- A pair of these packs a 10 mm gap in a robot arm's wrist, between a folded metal fork and the plastic frame of the next motor.
- Centre: the tool's axis; x up, y along the wrist's pitch axis.
- Fork base: 26 mm in x, 45 mm in y, centred.
- Frame: x from −15 to 26, 34 mm wide in y.
- Four M2 screws, 8 mm from the centre on the x and y axes, run from the fork through both pieces into the frame.
- Plugs and leads hang behind the frame above x = 25 and must stay free.
- A jammed hand bends the joint with 2 N m about y.
- 400 a year.

Two layers of 5 mm ABS sheet make up the 10 mm, and both are the same piece.

The bending tips the stack about the fork's edge, 13 mm from the centre. The farthest screw then pulls with 2000 × 21 / 804 = 52 N, so the plates must back the fork right out to its edge. I make them 45 mm wide, like the fork. In x they run from −14 to 19: past the fork at both edges, further up under the frame, and still 6 mm short of the leads.

The outline is laser-cut. The four holes are only 2.4 mm across in 5 mm of plastic, which is too small for our beam, so they are drilled. They have to be straight, since a thin M2 screw passes both plates before it finds its thread.

The model, in build123d:

```python
"""Wrist adapter."""

import math
from types import SimpleNamespace
from build123d import *

THICK = 5
CLEAR = {2: 2.4, 2.5: 2.9, 3: 3.4}  # clearance holes by thread
CORNER = 2
SMALL = SimpleNamespace(  # AX-12 case and horn pattern
    nose=11.5, tail=38.5, half=16, face=16, flange=3, cover=19, core=11.4, core_tail=34.6, raised=10, raised_tail=33.5,
    side=13.5, rows=(6.5, 14.5, 22.5, 30.5), end=8, end_row=36, horn=22, circle=16, horn_thick=5, horn_face=21, screw=2, journal=9,
    sockets=[((30.3, y, -19), (0, 0, -1)) for y in (-5.1, 5.1)])
ADAPTER_WIDE = 45
ADAPTER_BELOW = 14
ADAPTER_ABOVE = 19


def ring(radius, count, start=0):
    return [(radius * math.cos(a), radius * math.sin(a)) for a in (math.radians(start + 360 * k / count) for k in range(count))]


def holes(points, d):
    with Locations(*points):
        Circle(d / 2, mode=Mode.SUBTRACT)


SMALL_HORN_AT = ring(SMALL.circle / 2, 4)

with BuildPart() as adapter:
    with BuildSketch():
        with Locations(((ADAPTER_ABOVE - ADAPTER_BELOW) / 2, 0)):
            RectangleRounded(ADAPTER_ABOVE + ADAPTER_BELOW, ADAPTER_WIDE, CORNER)
        holes(SMALL_HORN_AT, CLEAR[2])
    extrude(amount=THICK)

result = adapter.part
```
